One camera pair on a self-driving tow tractor looks straight up at the ceiling. Design what it stands on: one per tractor, 300 a year.

Two upright pillars, 12 mm across flats with M6 threads in their ends, stand 224 mm apart. The cameras go midway between them, 90 mm apart, on the line of the pillars. Each is 30 × 30 mm, weighs 45 g, and has an M5 thread in the centre of its base and a 4 mm locating pin 10 mm to the front. They must keep their aim relative to each other while the tractor runs over floor joints; aim for a natural frequency above 100 Hz.

From the pillars' tops to the underside of the plastic cover are 35 mm, and a camera with its lens takes 28 mm of that. To the front and rear, stay within 40 mm of the pillars' line. Indoors.

Both cameras share one flat plate, so that they keep a common base and any sag tilts them equally and opposite.

The room above allows 7 mm at most. A 5 mm plate leaves 2 mm over the lenses. Is that stiff enough? On a span of 224 mm, a width of 44 mm gives 48EI/L³ = 137 N/mm. Half the plate's 0.15 kg and most of the cameras' 90 g move with it, and it rings at about 150 Hz, above the 100 Hz asked.

Aluminium sheet is right for this: light, and laser-cut with every hole in one go. No bend or machined face disturbs the flatness.

The 44 mm width covers the cameras' bases with 7 mm to spare at front and rear. The length is 248 mm, 12 mm past each pillar. Holes are 6.6 mm for the pillars and 5.5 mm for the cameras' screws. A 4.1 mm hole takes each locating pin and sets the camera's direction.

The model, in CadQuery:

```python
"""Camera bridge."""

import cadquery as cq

CLEARANCE = {3: 3.4, 4: 4.5, 5: 5.5, 6: 6.6, 8: 9, 10: 11, 12: 13.5, 16: 17.5}
CARRIER_T = 5
CAMERA_PIN = 10
TOP_PAIR_X = 45
BRIDGE_X = 112


def both(half):
    """A symmetric outline from its right half."""
    return [*half, *[(-p[0], *p[1:]) for p in reversed(half) if p[0]]]


def make_camera_bridge():
    return (
        cq.Workplane("XY")
        .box(2 * BRIDGE_X + 24, 44, CARRIER_T, centered=(True, True, False))
        .edges("|Z")
        .fillet(6)
        .faces(">Z")
        .workplane(origin=(0, 0, 0))
        .pushPoints(both([(BRIDGE_X, 0)]))
        .hole(CLEARANCE[6])
        .pushPoints(both([(TOP_PAIR_X, 0)]))
        .hole(CLEARANCE[5])
        .pushPoints(both([(TOP_PAIR_X, -CAMERA_PIN)]))
        .hole(4.1)
    )


result = make_camera_bridge()
```
